In the door of a wafer pod, a load port's pin has to turn a hub and, through the same piece, slide a latch plate. Heights are from the door's underside. The port's pin is 3.175 mm thick and enters from below to 9.14 mm; it pushes sideways with up to 64 N. The hub offers a 5.9 mm through hole from 0.2 to 4.4 mm. Above it a 3 mm aluminium plate with a 6.5 mm slot slides along the piece, at first between 6 and 9 mm up, and later rocks until its top reaches 14.5 mm. The door's ceiling is at 16 mm. The piece must not drop out of the hub or be pushed out upward. It runs dry for 30,000 openings; 10,000 pieces a year.

One piece does both jobs if the port's pin enters a hollow crank. The wall is then only about 1.3 mm, carries 64 N and rubs dry on aluminium, so I choose PEEK. It is injection moulded round a core pin.

The outside is 6 mm, a 0.1 mm press in the hub. A 7.6 mm collar, 1 mm thick, sits on the hub's face and stops it from dropping. The closed top ends at 15.6 mm, so if the port's pin drags it upward it meets the ceiling after 0.4 mm, still deep in its hole. That height also keeps the rocked plate engaged.

The bore is about 3.4 mm across and ends 14 mm up, with draft; it still clears the port's pin at 9.14 mm. A 0.6 mm chamfer at the mouth leads the pin in, and another at the top eases the plate on.

CAD program (CadQuery, mm):

```python
"""Crank pin. Its bore takes a latch pin of the port, and its head drives a latch plate. Collar and top keep it and the hub captive."""

from math import radians, tan
import cadquery as cq

RIB_DRAFT = 0.5
PLAY = 0.2
DOOR_H, DOOR_T = 18.5, 2.5
CEILING_Z = DOOR_H - DOOR_T
DRIVE_D = 3.4
DRIVE_DEPTH = 14
DRIVE_LEAD = 0.6
CRANK_D = 6
CRANK_Z = CEILING_Z - 2 * PLAY
COLLAR_Z, COLLAR_T, COLLAR_D = 4.4, 1, 7.6

r, bore, collar_top = CRANK_D / 2, DRIVE_D / 2, COLLAR_Z + COLLAR_T
head = r - (CRANK_Z - collar_top) * tan(radians(RIB_DRAFT))
flare = DRIVE_DEPTH / 3 * tan(radians(RIB_DRAFT))
half = (
    cq.Sketch()
    .polygon([(bore + flare, PLAY), (r, PLAY), (r, COLLAR_Z), (COLLAR_D / 2, COLLAR_Z), (COLLAR_D / 2, collar_top), (r, collar_top),
              (head, CRANK_Z), (0, CRANK_Z), (0, DRIVE_DEPTH), (bore - 2 * flare, DRIVE_DEPTH), (bore + flare, PLAY)])
    .vertices(cq.selectors.NearestToPointSelector((bore, 0, 0)))
    .chamfer(DRIVE_LEAD)
    .reset()
    .vertices(cq.selectors.NearestToPointSelector((head, CRANK_Z, 0)))
    .chamfer(DRIVE_LEAD)
    .reset()
)
pin = cq.Workplane("XZ").placeSketch(half).revolve(360, (0, 0, 0), (0, 1, 0))

result = pin
```
